We need the shuttle of a robot's base stop: it is struck by a dog on the turning part and passes the blow to a crush tube. Heights are from the pad it slides on. Its channel is 44 mm wide and 40 mm high, with a lip along the outer side, 5 mm wide, whose underside is at 34 mm. The dog is 24 mm wide along the travel, and its tip, bevelled 1 mm all round, passes at 41 mm. It reaches from 11 mm outside the channel's centre line to 29 mm inside, and widens above 63 mm. A 32 mm tube, 60 mm long, stands at each end, centred at 22 mm. The shuttle moves 28 mm each way, and the dog must then be 4 mm past the middle. Another block sweeps by, its underside at 42 mm and its near side 13 mm outside the centre line. The blow is 100 kN. Yearly need: 300, for dusty shops.

For the dog to stop 4 mm past the middle after 28 mm of travel, the two half-widths in contact must add up to 24 mm. With a 24 mm dog, the horn is also 24 mm long.

The body is 43.5 × 48 mm and the horn rises to 60 mm, so the dog, above its bevel, bears on 18 mm of its height. The blow acts 11 mm above the horn's foot. On a section 29.75 mm wide and 24 mm long that is 1.1 × 10⁶ / 2,856 = 385 MPa, which calls for tempered 42CrMo4. The foot has a 2 mm radius, which the dog's bevel clears.

The horn is cut back to 8 mm outside the centre line, clear of the passing block. A step leaves 0.25 mm under the channel's lip, which keeps the slider captive. Its shoulders lie 1 mm under the dog's tip, so it cannot cock far when struck. Round seats, 4 mm deep, locate the tubes. All of it is milled from one sawn block.

The model, in build123d:

```python
"""Stop slider."""

import math
from collections import namedtuple
from build123d import *

LEAD = 0.8  # lead-in of milled seats
REAM_ROOM = 0.5  # drilled beyond a reamer
CORD_WIDE = 3.4
CORD_DEEP = 2
PITCH = {3: 0.5, 4: 0.7, 5: 0.8, 6: 1, 8: 1.25, 10: 1.5, 12: 1.75, 16: 2, 20: 2.5}
TAP_DRILL = {3: 2.5, 4: 3.3, 5: 4.2, 6: 5, 8: 6.8, 10: 8.5, 12: 10.2, 16: 14}
Land = namedtuple("Land", "at w h r over root", defaults=(None, 10, 12, 0))  # a milled flat, round if it has no h; root rounds the foot of its walls
Seat = namedtuple("Seat", "at d depth lead", defaults=(LEAD,))  # a bore with its lead-in
Groove = namedtuple("Groove", "at d width")  # for a circlip in a bore
Kidney = namedtuple("Kidney", "at pcd spans width depth")  # curved slots for groups of screw heads
Track = namedtuple("Track", "at line")  # the groove of an O-ring, along the outline of a sketch
Tapped = namedtuple("Tapped", "places m depth fine", defaults=(None,))
Reamed = namedtuple("Reamed", "places d depth")


def facing(way, x=0, y=0, z=0):
    """A place whose z points along one of the part's axes."""
    z_dir = {"X": Vector(1, 0, 0), "Y": Vector(0, 1, 0), "Z": Vector(0, 0, 1)}[way[1]] * (1 if way[0] == "+" else -1)
    return Plane((x, y, z), (0, 0, 1) if way[1] == "X" else (1, 0, 0), z_dir).location


def polar(r, angle):
    return r * math.cos(math.radians(angle)), r * math.sin(math.radians(angle))


CRADLE_H = 40


def spun(*points):
    """A solid of revolution about z, through (r, z) points."""
    with BuildPart() as solid:
        with BuildSketch(Plane.XZ):
            with BuildLine():
                Polyline(*points, close=True)
            make_face()
        revolve(axis=Axis.Z)
    return solid.part


def rod(d, z0, z1):
    return spun((0, z0), (d / 2, z0), (d / 2, z1), (0, z1))


def drill_point(d):
    return d / 2 / math.tan(math.radians(59))


def reamer_drill(d):
    return d - 0.3 if d < 13 else round(d) - 0.5


def tap_sizes(holes):
    """Pitch, drill and the depth of the drill's full diameter."""
    pitch = holes.fine or PITCH[holes.m]
    return pitch, holes.m - pitch if holes.fine else TAP_DRILL[holes.m], holes.depth + 2.5 * pitch


def kidney_outline(f):
    with BuildSketch() as slots:
        for first, last in f.spans:
            SlotArc(Edge.make_three_point_arc(*(polar(f.pcd / 2, a) for a in (first, (first + last) / 2, last))), f.width)
    return slots.sketch


def track_outline(f):
    with BuildSketch() as band:
        add(offset(f.line, CORD_WIDE / 2, mode=Mode.PRIVATE))
        add(offset(f.line, -CORD_WIDE / 2, mode=Mode.PRIVATE), mode=Mode.SUBTRACT)
    return band.sketch


def cutter(f):
    """What a machined feature takes away, and its places."""
    if isinstance(f, Land):
        with BuildPart() as land:
            with BuildSketch():
                Circle(f.w / 2) if f.h is None else RectangleRounded(f.w, f.h, f.r)
            extrude(amount=f.over)
            if f.root:
                fillet(land.edges().group_by(Axis.Z)[0], f.root)
        return land.part, [f.at]
    if isinstance(f, Seat):
        r = f.d / 2
        mouth = [(r, -f.lead), (r + f.lead, 0), (r + f.lead, 0.5)] if f.lead else [(r, 0.5)]
        return spun((0, -f.depth), (r, -f.depth), *mouth, (0, 0.5)), [f.at]
    if isinstance(f, Groove):
        return rod(f.d, 0, f.width), [f.at]
    if isinstance(f, Kidney):
        return prism(kidney_outline(f), 0, f.depth + 6), [f.at]
    if isinstance(f, Track):
        return prism(track_outline(f), -CORD_DEEP, 0.5), [f.at]
    if isinstance(f, Tapped):
        _, d, deep = tap_sizes(f)
        return spun((0, -deep - drill_point(d)), (d / 2, -deep), (d / 2, -f.depth), (f.m / 2, -f.depth), (f.m / 2, 2), (0, 2)), f.places
    if isinstance(f, Reamed):
        d, deep = reamer_drill(f.d), f.depth + REAM_ROOM
        return spun((0, -deep - drill_point(d)), (d / 2, -deep), (d / 2, -f.depth), (f.d / 2, -f.depth), (f.d / 2, 1), (0, 1)), f.places
    mouth = [(f.d / 2, -f.sunk), (f.sink / 2, -f.sunk), (f.sink / 2, 2)] if f.sink else [(f.d / 2, 2)]
    return spun((0, -f.depth - drill_point(f.d)), (f.d / 2, -f.depth), *mouth, (0, 2)), f.places


def machine(*features):
    """Cuts the features from the part that is being built."""
    add([tool.moved(at) for tool, places in map(cutter, features) for at in places], mode=Mode.SUBTRACT)


def prism(sketch, z0, z1, edge=0):
    """The sketch raised along z, its top edge rounded."""
    with BuildPart() as solid:
        with BuildSketch(Plane.XY.offset(z0)):
            add(sketch)
        extrude(amount=z1 - z0)
        if edge:
            fillet(solid.edges().group_by(Axis.Z)[-1], edge)
    return solid.part


HORN, HORN_ROOT = 24, 2  # the horns of dog and slider, and the radius at their feet


def flanks(width, z, over, reach):
    """What is milled away on both sides of a horn of this width, from z upward."""
    return [Land(Pos(0, side * (width + reach) / 2, z), 70, reach, over=over, root=HORN_ROOT) for side in (-1, 1)]


SLOT_W = 44
LIP_W = 5
LIP_T = 6
SLIDER_W = 43.5
SLIDER_L = 48
SLIDER_H = 60
SLIDER_GAP = 0.25
HORN_X = -8
CRUSH_D = 32
CRUSH_Z = 22
CRUSH_IN = 4
CRUSH_SEATS = [Seat(facing(way, 0, side * SLIDER_L / 2, CRUSH_Z), CRUSH_D + 0.1, CRUSH_IN, 0.5) for way, side in (("+Y", 1), ("-Y", -1))]
SLIDER_STEPS = [
    *flanks(HORN, CRADLE_H, SLIDER_H - CRADLE_H + 1, 26),
    Land(Pos(HORN_X - 14, 0, CRADLE_H), 28, SLIDER_L + 26, over=SLIDER_H - CRADLE_H + 1, root=HORN_ROOT),  # clear of the passing block
    Land(Pos(LIP_W - SLOT_W / 2 + SLIDER_GAP - 12, 0, CRADLE_H - LIP_T - SLIDER_GAP), 24, SLIDER_L + 26, over=LIP_T + 2),
]

with BuildPart() as slider:
    with BuildSketch():
        Rectangle(SLIDER_W, SLIDER_L)
    extrude(amount=SLIDER_H)
    machine(*SLIDER_STEPS, *CRUSH_SEATS)

result = slider.part
```
